A short connecting rod drives a plug ram from a crank, and at each end it needs a bearing, two a year in all. The rod is 3 mm acrylic with a reamed 4 mm hole; an M2 screw passes through the joint into the crank at one end and the ram's carrier at the other, with a 5 mm washer under its head. The rod must turn freely when the screw is tight, and must not rub on crank or carrier. It works at 38 N and sees up to 350 N if the servo stalls at the outer end of travel, swinging slowly through little more than a quarter turn, indoors and without oiling.

A screw thread turning in acrylic would soon wear the hole, so the screw clamps a bush and the rod turns on that. The bush is turned from brass, which runs dry against plastic at this slow pace.

Its body is 3.94 mm across, for 0.06 mm of play in the hole, and 3.5 mm long. That is 0.5 mm more than the rod's thickness, so the washer closes on the bush and the rod stays free. At stall, 350 N on 3.94 × 3 mm is 30 MPa.

A flange 6.5 mm across and 0.8 mm thick holds the rod off the crank or carrier, and gives the bush a broad foot against tilting. The 2.1 mm bore fits the M2 screw closely, and a 0.2 mm chamfer leads the plain end into the rod.

The model, in build123d:

```python
"""Link bush."""

from build123d import *

UP = (Align.CENTER, Align.CENTER, Align.MIN)
BUSH_L, BUSH_FLANGE_T, BUSH_PLAY = 3.5, 0.8, 0.06
LINK_BORE = 4


def flanged_bush(hole, d, length, flange_d, flange_t):
    with BuildPart() as bush:
        Cylinder(d / 2, length, align=UP)
        chamfer(bush.edges().sort_by(Axis.Z)[0], 0.2)
        with Locations((0, 0, length)):
            Cylinder(flange_d / 2, flange_t, align=UP)
        Hole(hole / 2)
    return bush.part


LINK_BUSH = dict(hole=2.1, d=LINK_BORE - BUSH_PLAY, length=BUSH_L, flange_d=6.5, flange_t=BUSH_FLANGE_T)

result = flanged_bush(**LINK_BUSH)
```
